When a small figure bows, an air cylinder at the belly moves its trunk through this arm, which slants down and forward from the shoulder bar. All distances run along the arm from that bar's axis. The bar has a slot 10.1 mm wide whose flat floor, 14.3 mm long, lies at 7 mm, and an M4 screw comes through the floor. The cylinder's cross pin lies at 80 mm; its 9 mm round block is 13.8 mm wide and turns between two 3 mm cheeks. The cheeks are held by M3 bolts at 55 and 63 mm and by two 2 mm dowels at 59 mm, 3 mm to each side. Air pushes with 51 N, but a tug on the head can draw about 100 N through the pin, square to the arm. One piece a year.

The load is a bending moment on a short arm: 100 N × 73 mm = 7.3 N m at the slot's floor. One M4 screw holds it there. The arm tips about the edge of the floor, 7.1 mm from the screw, so the screw must resist about 1,030 N. A well-tightened M4 clamps with roughly three times that.

The piece is turned from 20 mm bar in 6061-T6 and flatted alike on both sides, which needs only two settings on the mill. The upper part is 10 mm thick and slides into the slot, whose walls stop it from twisting.

Below 44 mm it widens to 14 mm. That sets the cheeks apart by the block's width plus 0.2 mm, with no spacers. It ends at 68 mm, 7.5 mm short of the turning block. The bolt holes are clearance holes; the dowels do the locating.

CAD program (OpenSCAD, mm):

```openscad
// Breastbone.

$fn = 96;

BAR_D = 20;  // every limb is turned to this
BAR_EDGE = 0.8;  // chamfer on the bars' ends
// 60 degree centre holes
CENTRE_D = 2.5;
CENTRE_DEPTH = 5;
CENTRE_MOUTH = 4;
LEAD = 0.3;  // lead-in of bores, spigots and threads
CLEAR_M3 = 3.4;  // clearance hole
PITCH_M4 = 0.7;
PAST = 30;  // how far a cut runs past the bar
CHEEK_DOWEL_D = 2;
CHEEK_DOWEL_OFF = 3;
BREAST_SEAT = 7;
BREAST_END = 68;
BREAST_W = 10;
BREAST_STEP = 44;
BREAST_THREAD = 7.5;
FORK_GAP = 14;
FORK_BOLTS = [55, 63];
eps = 0.01;

// Mills the bar's side (1 for +x, -1 for -x) down to that height over the axis, from z = start to end.
module flat(side, height, start, end) {
    translate([side > 0 ? height : -PAST, -PAST, start])
        cube([PAST - height, 2 * PAST, end - start]);
}

// A cylinder, with both ends chamfered by edge.
module pin(d, start, end, edge) {
    r = d / 2;
    rotate_extrude()
        polygon([
            [0, start], [r - edge, start], [r, start + edge],
            [r, end - edge], [r - edge, end], [0, end]
        ]);
}

// A drilled hole, from the origin up along z, with its lead-in and the drill's point.
module hole(d, depth, lead = LEAD, point = true) {
    r = d / 2;
    mouth = lead > 0 ? [[r + lead + eps, -eps], [r, lead]] : [[r, -eps]];
    rotate_extrude()
        polygon(concat(
            [[0, -eps]], mouth,
            [[r, depth], [0, depth + (point ? 0.3 * d : 0)]]
        ));
}

// A blind thread, and the tap drill's hole that runs on past it.
module tapped(d, depth, pitch) {
    hole(d - pitch, depth + 2 * pitch, 0);
    hole(d, depth, LEAD, false);
}

module centre_hole() {
    r = CENTRE_MOUTH / 2;
    hole(CENTRE_D, CENTRE_DEPTH, 0);
    translate([0, 0, -eps])
        cylinder(h = r / tan(30) + eps, r1 = r + eps * tan(30), r2 = 0);
}

difference() {
    // The turned blank of a limb.
    pin(BAR_D, -BREAST_END, -BREAST_SEAT, BAR_EDGE);
    translate([0, 0, -BREAST_END])
        centre_hole();

    for (side = [1, -1]) {
        flat(side, BREAST_W / 2, -BREAST_STEP, 0);
        flat(side, FORK_GAP / 2, -BREAST_END - eps, -BREAST_STEP + eps);
    }

    translate([0, 0, -BREAST_SEAT])
        rotate([180, 0, 0])
            tapped(4, BREAST_THREAD, PITCH_M4);

    for (s = FORK_BOLTS)
        translate([FORK_GAP / 2, 0, -s])
            rotate([0, -90, 0])
                hole(CLEAR_M3, FORK_GAP + eps, 0);

    // The dowels' places along and across a cheek.
    for (k = [-1, 1])
        translate([FORK_GAP / 2, k * CHEEK_DOWEL_OFF, -(FORK_BOLTS[0] + FORK_BOLTS[1]) / 2])
            rotate([0, -90, 0])
                hole(CHEEK_DOWEL_D, FORK_GAP + eps);
}
```
